- Job: on the front of an arm prosthesis, lead the upper end of the elbow's lock cord to where the wearer's other hand pulls its tail.
- Cord: 2.5 mm, braided. It comes up along the arm and slides 13 mm at each pull.
- Load: 35 N in the cord. If the tail is folded straight back, the fitting feels 70 N.
- Seat: a nylon boss, 11 mm across, with a trough lying across the arm. The trough is part of an 8.2 mm cylinder, with a flat floor 3 mm below the cylinder's axis and sides that rise 1.3 mm above that floor.
- Thread: an M2.5 insert, 4 mm deep, in the middle of that floor.
- Worn daily against clothing and sweat.
- 120 a year.

The cord must slide without fraying, and the fitting must not swivel under a sideways pull. Free-cutting brass suits both: it turns and drills cleanly and does not rust.

The body is an 8 mm bar, 21 mm long, with 0.1 mm of room all round in the trough. A flat milled 3 mm below its axis sits on the floor. The cord's eye lies 8 mm from the screw, so the cord passes beside the 11 mm boss. At 70 N that offset gives 0.56 N m of turning, which the trough takes and a single screw could not.

The eye is 2.8 mm for the 2.5 mm cord, and both mouths are flared to 4.4 mm along the bar because the cord bends over them. A plain 90° countersink would have a sharp edge at its rim and another at its root, and these would fray a cord that slides 13 mm over them at each pull. So each flare is a single round of 0.8 mm, which runs from the eye into the bar's surface without an edge, and is polished. A 5 mm spot face opposite the flat leaves 6 mm under the screw's head. An M2.5 x 10 then fills the 4 mm insert exactly. The ends are chamfered by 0.8 mm.

CAD program (FreeCAD, mm):

```python
"""Cord fitting. The origin is on the bar's axis, midway along it. z runs along the bar, across the arm; x runs up the arm, as the cord does; the flat that sits on the trough's floor faces -y."""

import FreeCAD as App
import Part
from FreeCAD import Vector

CLEAR = {2: 2.4, 2.5: 2.9, 3: 3.4, 4: 4.5}  # ISO 273 medium
TOGGLE_D = 8
TOGGLE_L = 21
TOGGLE_FLAT = 3
TOGGLE_SCREW = 6
TOGGLE_SPOT = 5
TOGGLE_EYE = -2
TOGGLE_CHAMFER = 0.8
CORD_HOLE = 2.8
EYE_ROUND = 0.8  # at both mouths, polished, as the cord slides over them


toggle = Part.makeCylinder(TOGGLE_D / 2, TOGGLE_L, Vector(0, 0, -TOGGLE_L / 2))
# the seam goes to -y, where the flat cuts it away
toggle.rotate(Vector(0, 0, 0), Vector(0, 0, 1), -90)
toggle = toggle.makeChamfer(TOGGLE_CHAMFER, [e for e in toggle.Edges if isinstance(e.Curve, Part.Circle)])
toggle = toggle.cut(Part.makeBox(TOGGLE_D, 2, TOGGLE_L + 2, Vector(-TOGGLE_D / 2, -TOGGLE_FLAT - 2, -TOGGLE_L / 2 - 1)))
toggle = toggle.cut(Part.makeCylinder(CORD_HOLE / 2, TOGGLE_D + 2, Vector(-TOGGLE_D / 2 - 1, 0, TOGGLE_EYE), Vector(1, 0, 0)))
toggle = toggle.removeSplitter()

# the rims of the eye's two mouths
rims = [e for e in toggle.Edges if abs(e.CenterOfMass.x) > TOGGLE_FLAT and abs(e.CenterOfMass.z - TOGGLE_EYE) < CORD_HOLE]
toggle = toggle.makeFillet(EYE_ROUND, rims)

toggle = toggle.cut(Part.makeCylinder(CLEAR[2.5] / 2, TOGGLE_D + 2, Vector(0, -TOGGLE_D / 2 - 1, TOGGLE_SCREW), Vector(0, 1, 0)))
toggle = toggle.cut(Part.makeCylinder(TOGGLE_SPOT / 2, 5 - TOGGLE_FLAT, Vector(0, TOGGLE_FLAT, TOGGLE_SCREW), Vector(0, 1, 0)))

result = toggle.removeSplitter()
Part.show(result)
```
